A lift motor, a circuit board and a back-up cell sit on the side of a robot's travelling column and need a cover that comes off for a yearly check; 200 are needed a year. The motor runs on 200 V, so a metal cover must be earthed; the frame already is. They stand in a U-shaped sheet frame 131 mm wide, which reaches 118 mm out from the column's side and begins 344 mm above the column's floor plate, and four threaded pillars for the board end at one of its sides. A roof with a rim that comes down to 530 mm closes the top, and from below the cables arrive in a duct that stands 21.5 mm out from the column and ends at 339 mm.

Nothing rests on this cover, so it is only a skin. It is one sheet of 1.5 mm 5052-H32, laser cut, folded on three sides, tumbled and anodised. It slides on from outside in one piece and bares motor, board and cell together.

Inside it is 131.5 mm wide, so the frame guides it and backs its long sides. These are 120 mm deep and end 2 mm short of the column. The bottom fold is shorter, at 100.5 mm. It stops level with the duct's outer face and leaves a gap 21.5 mm deep, through which the cables come up. The top has no fold, because the roof's rim closes it, and the sheet ends there at 530 mm.

The cover is 0.5 mm wider inside than the frame is outside. Folds stray by a few tenths of a millimetre, so a cover of exactly the frame's width could jam as it slides on. The screws then draw the sides onto the frame, over 0.25 mm on each side.

Each side has two holes for M3 screws into the frame. Anodising insulates, so each of these four screws needs a serrated washer under its head, which cuts through to the metal and earths the cover. Four more on one side let screws through into the ends of the board's pillars, which hold the sheet flat there as well.

The part in FreeCAD (millimetres):

```python
"""Motor hood. Z is up from the top of the column's floor plate, x = 0 is the column's back face, and y runs out from the column's middle, so its side is at y = 220."""

import math
import FreeCAD as App
import Part
from FreeCAD import Vector

COLUMN_HALF = 220
SHEET = 1.5
HOOD_X, HOOD_Y, HOOD_Z = (-137.25, -2.75), 342, (340, 530)  # 131.5 wide inside, to slide over the frame's 131
DUCT_D = 21.5
BOARD_AT, BOARD_HOLES = (266, 455), (34, 22)
M3_CLEARANCE = 3.4
X, Y, Z = Vector(1, 0, 0), Vector(0, 1, 0), Vector(0, 0, 1)
SIDES = (-1, 1)


def about(middle, size):
    return middle - size / 2, middle + size / 2


HOOD_SCREWS = {side: [Vector(x, 316, 381), Vector(x, 257, 396)] for side, x in zip(SIDES, HOOD_X)}
STANDOFF_SCREWS = [Vector(HOOD_X[1], y, z) for y in about(BOARD_AT[0], BOARD_HOLES[0]) for z in about(BOARD_AT[1], BOARD_HOLES[1])]


def fold(start, end, inward, along, leg, t=SHEET):
    """A bend with its leg, on the outer corner from start to end of a sheet that lies toward inward and stops 2 t short of it."""
    def at(u, v):
        return start + inward * u + along * v

    inner = 2 * t - t * math.sqrt(0.5)
    outer = 2 * t - 2 * t * math.sqrt(0.5)
    section = Part.Wire([
        Part.makeLine(at(0, 2 * t), at(0, leg)),
        Part.makeLine(at(0, leg), at(t, leg)),
        Part.makeLine(at(t, leg), at(t, 2 * t)),
        Part.Arc(at(t, 2 * t), at(inner, inner), at(2 * t, t)).toShape(),
        Part.makeLine(at(2 * t, t), at(2 * t, 0)),
        Part.Arc(at(2 * t, 0), at(outer, outer), at(0, 2 * t)).toShape(),
    ])
    return Part.Face(section).extrude(end - start)


def clear(points, way):
    """Clearance holes through the sheet."""
    return [Part.makeCylinder(M3_CLEARANCE / 2, SHEET, point, way) for point in points]


left, right, low = HOOD_X[0] + 2 * SHEET, HOOD_X[1] - 2 * SHEET, HOOD_Z[0] + 2 * SHEET
hood = Part.makeBox(right - left, SHEET, HOOD_Z[1] - low, Vector(left, HOOD_Y - SHEET, low))
folds, holes = [], []
for side, edge in zip(SIDES, HOOD_X):
    folds.append(fold(Vector(edge, HOOD_Y, low + 0.5), Vector(edge, HOOD_Y, HOOD_Z[1]), X * -side, Y * -1, HOOD_Y - COLUMN_HALF - 2))
    holes += clear(HOOD_SCREWS[side], X * -side)
folds.append(fold(Vector(left + 0.5, HOOD_Y, HOOD_Z[0]), Vector(right - 0.5, HOOD_Y, HOOD_Z[0]), Z, Y * -1, HOOD_Y - COLUMN_HALF - DUCT_D))
holes += clear(STANDOFF_SCREWS, X * -1)

result = hood.multiFuse(folds).removeSplitter().cut(holes)
Part.show(result)
```
